This piece carries a 1U patch panel for 24 shielded jacks. Need: 40,000 a year. Origin: panel middle, level with the front of the mounting ears; x right, y back, z up; mm.

- Rack: outline 482.6 x 43.65; slots 10 x 7 at x ±232.55, z ±15.875; posts 450 apart.
- Jacks: 14.5 wide, at x ±13.5 to ±200.5, pitch 17. They latch on edges at z -8.75 and 10.65, 1.5 thick, front at y 4.4, and are earthed through the lower one. Load 50 N either way; give 1 at most.
- Plastic face, lying on y 4.4: peg Ø2.5 at x 0, z -14; studs Ø2.5 at x ±73 and ±213, z -14 and 15.5, moving 0.5 sideways.
- M4 screws from behind, with 6 free ahead: cable rail at x ±214.5, z -4.5 and 7.5; earth lead at x 0, z 5.
- Visible ears black. Dry rooms.

The jacks need stiff, conducting edges 1.5 mm thick, so the whole piece is DC01 sheet of that thickness, from a progressive die. It is zinc plated, then powder coated black with the web masked, which leaves the latch edges conducting.

Flat sheet would see over 600 MPa from 50 N at mid-span. Flanges reaching 12 mm back from the web's front bring that to about 55 MPa, with 0.55 mm of give.

The ears step forward at 60 degrees, and the piece is 449.1 mm wide just behind them.

Four windows take six jacks each, as only the upper and lower edges are needed. A 2 mm tie parts the two windows on each side, within the 2.5 mm between two jacks. An 11 mm land in the middle holds the earth screw.

The studs get slots of 4 x 2.7 mm, which allow 0.75 mm each way. Collars drawn 1.3 mm forward give the M4 screws 2.8 mm of thread and leave the back flat.

CAD program (CadQuery, mm):

```python
"""Frame."""

import cadquery as cq
from math import radians, tan

WIDTH, HEIGHT, CORNER_R = 482.6, 43.65, 6
SLOT_X, SLOT_Z = 465.1, 31.75
SLOT_L, SLOT_W = 10, 7
PITCH = 17
BANK_X = 107
PORT_H = 16.5
PORT_Z = -0.6
LATCH_H, LATCH_DEPTH = 19.4, 8.2  # keystone latch opening, in sheet of 1.5, and its depth behind the front
LATCH_RISE = 0.1  # the lower edge stands over the port's floor, so that the jack lies on steel
LATCH_MID = PORT_Z - PORT_H / 2 + LATCH_RISE + LATCH_H / 2
FACE_T = 3.8
WEB_Y = LATCH_DEPTH - FACE_T
STAKE_X, STAKE_Z = (BANK_X - 2 * PITCH, 213), (-14, 15.5)
STUD_HOLE = 2.7
STAKE_SLOT = 4
STAKES = [(side * x, z) for side in (-1, 1) for x in STAKE_X for z in STAKE_Z]
PEG = (0, STAKE_Z[0])
SHEET, BEND_R = 1.5, 1
CHANNEL_L, CHANNEL_H, FLANGE, FLANGE_R = 435, 43.5, 12, 2
RELIEF_W, RELIEF_DEPTH, PUNCH_R = 2, 0.8, 0.8
JOGGLE_X, JOGGLE_ANGLE = 221, 60  # the ears step forward, so that the web lies between posts 450 apart
WINDOW_X, WINDOW_R = ((5.5, 106), (108, 208.7)), 0.3  # six ports each
SCREW_D = 4
COLLAR_H = 1.3
BAR_SCREW_X, BAR_SCREW_Z, EARTH_Z = 214.5, (-4.5, 7.5), 5  # all screws face the rear
BEND = SHEET + BEND_R
SEAT_Y = WEB_Y + SHEET  # the web's back
RELIEF_Z = CHANNEL_H / 2 - BEND - RELIEF_DEPTH
EAR_X = JOGGLE_X + WEB_Y / tan(radians(JOGGLE_ANGLE))
BAR_SCREWS = [(side * BAR_SCREW_X, z) for side in (-1, 1) for z in BAR_SCREW_Z]
EARTH_SCREW = (0, EARTH_Z)


def rounded_rect(width, height, radius):
    """A rectangle with rounded corners."""
    return cq.Sketch().rect(width, height).vertices().fillet(radius)


# Web and joggled ears, with reliefs beside the flanges
miter = SHEET / 2 * tan(radians(JOGGLE_ANGLE / 2))
half = [
    (JOGGLE_X - miter, WEB_Y),
    (EAR_X - miter, 0),
    (WIDTH / 2, 0),
    (WIDTH / 2, SHEET),
    (EAR_X + miter, SHEET),
    (JOGGLE_X + miter, SEAT_Y),
]
web = (
    cq.Workplane("XY")
    .polyline(half + [(-x, y) for x, y in half[::-1]])
    .close()
    .extrude(HEIGHT / 2, both=True)
    .edges("|Z exc (<X or >X or <Y or >Y)")
    .fillet(BEND_R)
    .edges("(|Z and (<Y or >Y)) exc (<X or >X)")
    .fillet(BEND)
)
ears = (
    cq.Workplane("XZ")
    .rect(WIDTH, HEIGHT)
    .extrude(-SEAT_Y)
    .rarray(1, HEIGHT + 2 * (RELIEF_Z + PUNCH_R), 1, 2)
    .rect(CHANNEL_L + 2 * RELIEF_W, HEIGHT)
    .cutThruAll()
    .edges("(|Y and (<Z or >Z)) exc (<X or >X)")
    .fillet(PUNCH_R)
    .edges("|Y and (<X or >X)")
    .fillet(CORNER_R)
    .rarray(CHANNEL_L + RELIEF_W, 2 * (RELIEF_Z + RELIEF_W), 2, 2)
    .placeSketch(rounded_rect(RELIEF_W, 2 * RELIEF_W, PUNCH_R))
    .cutThruAll()
    .rarray(SLOT_X, SLOT_Z, 2, 2)  # EIA-310 slots, for M6 or 10-32
    .slot2D(SLOT_L, SLOT_W)
    .cutThruAll()
)

# Flanges
inside = (
    cq.Workplane("XZ", origin=(0, SEAT_Y, 0))
    .rect(CHANNEL_L, CHANNEL_H - 2 * SHEET)
    .extrude(-FLANGE)
    .edges("|X and <Y")
    .fillet(BEND_R)
)
channel = (
    cq.Workplane("XZ", origin=(0, WEB_Y, 0))
    .rect(CHANNEL_L, CHANNEL_H)
    .extrude(-FLANGE)
    .edges("|X and <Y")
    .fillet(BEND)
    .cut(inside)
    .edges("|Z and >Y")
    .fillet(FLANGE_R)
)
frame = ears.intersect(web).union(channel)

# Four windows, on whose upper and lower edges the jacks latch, and holes for peg and stakes
for start, end in WINDOW_X:
    frame = (
        frame.pushPoints([(side * (start + end) / 2, LATCH_MID) for side in (-1, 1)])
        .placeSketch(rounded_rect(end - start, LATCH_H, WINDOW_R))
        .cutThruAll()
    )
frame = (
    frame.pushPoints([PEG])
    .circle(STUD_HOLE / 2)
    .cutThruAll()
    .pushPoints(STAKES)
    .slot2D(STAKE_SLOT, STUD_HOLE)
    .cutThruAll()
)

# Tapped collars for the cable bar and the earth lead
screws = BAR_SCREWS + [EARTH_SCREW]
collars = (
    cq.Workplane("XZ", origin=(0, WEB_Y, 0))
    .pushPoints(screws)
    .circle((SCREW_D + SHEET) / 2)
    .extrude(COLLAR_H)
)
frame = frame.union(collars).pushPoints(screws).circle(SCREW_D / 2).cutThruAll()

result = frame
```
